Five cables squeeze past the edge of a steel wall on their way to a control board, and the edge will cut them in time. Please protect and separate them.

The gap is 8 mm wide, between the flat face of a frame plate and the wall's bare edge. The wall is 2.3 mm thick. Heights count from the top of a tray side at the bottom of the gap, and 80 mm upward is free. A battery stands 2 mm ahead of the wall and leaves a 7 mm duct along the plate, into which the cables run on. From the bottom up, the cables are 5, 4, 5, 3 and 3 mm thick.

They are already on their plugs, so they can't be threaded through holes. The machine shakes on stairs and gets damp. 150 a year.

Since the cables carry plugs, they have to go in sideways. I make a comb: a block of EPDM, 8 mm wide and 35 mm high, with five slots open toward the frame plate. The cables are laid in, and the block is glued to the plate, which closes the slots.

Each slot is as wide as its cable and ends in a half round 3.5 mm from the plate, the middle of the 7 mm duct, so the cables run on straight. Behind a 5 mm cable 2 mm of rubber remains against the steel edge. The teeth between slots are 2.5 mm, which keeps them from folding over.

The block is 8 mm thick. It starts 1 mm ahead of the wall and continues well behind it, so a cable that bends there still lies on rubber. It is laser cut from sheet, which needs no mould for 150 pieces.

The part in build123d (millimetres):

```python
"""Loom grommet. Y is up, and the top of the tray side lies at Y = 52, so the block starts 1 mm above it.
The frame plate's face is at X = -90 and the wall's edge at X = -82; Z runs backward from the block's front, 1 mm ahead of the wall."""

from build123d import *

INNER_Y = 90
BULKHEAD_Y = 82
BATTERY = (175, 166, 125)
DUCT_Y, GROMMET = -(INNER_Y + BATTERY[1] / 2) / 2, (53, 88, 8)  # the loom runs beside the battery; its grommet's ends and thickness
LOOM = [(57.5, 5), (64.5, 4), (71.5, 5), (78, 3), (83.5, 3)]  # height and diameter: key, base switch, column socket, sensors

with BuildPart() as part:
    with BuildSketch():
        Polygon((-INNER_Y, GROMMET[0]), (-BULKHEAD_Y, GROMMET[0]), (-BULKHEAD_Y, GROMMET[1]), (-INNER_Y, GROMMET[1]), align=None)
        for z, d in LOOM:
            with Locations((-INNER_Y, z)):
                SlotCenterToCenter(2 * (INNER_Y + DUCT_Y), d, mode=Mode.SUBTRACT)
    extrude(amount=GROMMET[2])

result = part.part
```
